When a robot's tool shaft reaches the bottom of its stroke, a 40 mm collar on the shaft comes down towards the arm's plastic cover. This part must catch it first and lead the blow into a rubber ring below.

Heights from the rubber ring's top:

- Rubber ring: 37 mm bore, 46 mm outside. The part's foot is glued on it, centred on the shaft; nothing else holds the part. It may give 3 mm; after that the part must rest on the screw nut.
- Screw nut: turns, 34 mm across, top at 5.5 mm.
- Shaft: 20 mm, slides and turns inside.
- Cover: 25 mm hole round the shaft. Its tilted top rises to one side and reaches 25.8 mm at 20 mm radius. Its inside is a cone that leaves 24 mm radius at height 2 and 19.5 mm at 11.5.
- Load: 383 N straight down.
- 800 a year; the upper end is in view.

The part needs a slim neck for the cover's hole and a wide foot for the rubber, so it is a bell with a tube on top, turned in one piece.

Its height follows from the cover's rim. The top stands at 29.5 mm. With the rubber squeezed by 3 mm it is at 26.5, still 0.7 mm above the cover at the collar's edge, so the collar never touches plastic.

The bell is 8.5 mm deep inside: the nut's top at 5.5 plus the 3 mm of give. Its 35 mm bore clears the turning nut by 0.5 mm. Outside, it tapers at 25° and keeps about 1 mm from the cover's cone.

The neck is 20.6 mm inside and 23.5 mm outside, clear of shaft and hole. Its 100 mm² carry 383 N at under 4 MPa, so the thin wall is no risk in C45. Nickel protects the visible end.

The part in OpenSCAD (millimetres):

```openscad
// Stop tube. Takes the upper collar squarely, and keeps it off the cover's tilted boss, through which its neck stands

$fn = 96;

BOSS_FLARE = 25;
NUT_RING_H = 17;
BUFFER_SEAT = [36, 56, 3.5];
LIFT_BUFFER = [37, 46, 8];
BUFFER_GIVE = 3;
STOP_TUBE = [20.6, 23.5];
STOP_TUBE_Z = 312;
PULLEY_W = 11;
PULLEY_RECESS = 1.5;
LIFT_BELT_Z = 247.5;
UPPER_Z = 254;
NUT_TAIL_D = 34;
SCREW_NUT_LENGTH = 36.5;
LIFT_FACE_Z = LIFT_BELT_Z + PULLEY_W / 2 - PULLEY_RECESS;
RING_TOP_Z = UPPER_Z + NUT_RING_H;
TUBE_FOOT_Z = RING_TOP_Z + BUFFER_SEAT[2] + LIFT_BUFFER[2];
BELL_BORE = NUT_TAIL_D + 1;
BELL_DEPTH = LIFT_FACE_Z + SCREW_NUT_LENGTH + BUFFER_GIVE - TUBE_FOOT_Z;
BELL_T = 3;
BELL_TOP_D = LIFT_BUFFER[1] - 2 * (BELL_DEPTH + BELL_T - 2) * tan(BOSS_FLARE);

foot = LIFT_BUFFER[1] / 2;
inner = STOP_TUBE[0] / 2;
neck = STOP_TUBE[1] / 2;
top = STOP_TUBE_Z - TUBE_FOOT_Z;
shoulder = BELL_DEPTH + BELL_T;

module tube() {
    rotate_extrude()
        polygon([
            [BELL_BORE / 2, 0],
            [foot, 0],
            [foot, 2],
            [BELL_TOP_D / 2, shoulder],
            [neck, shoulder],
            [neck, top - 0.3],
            [neck - 0.3, top],
            [inner, top],
            [inner, BELL_DEPTH],
            [BELL_BORE / 2, BELL_DEPTH]
        ]);
}

tube();
```
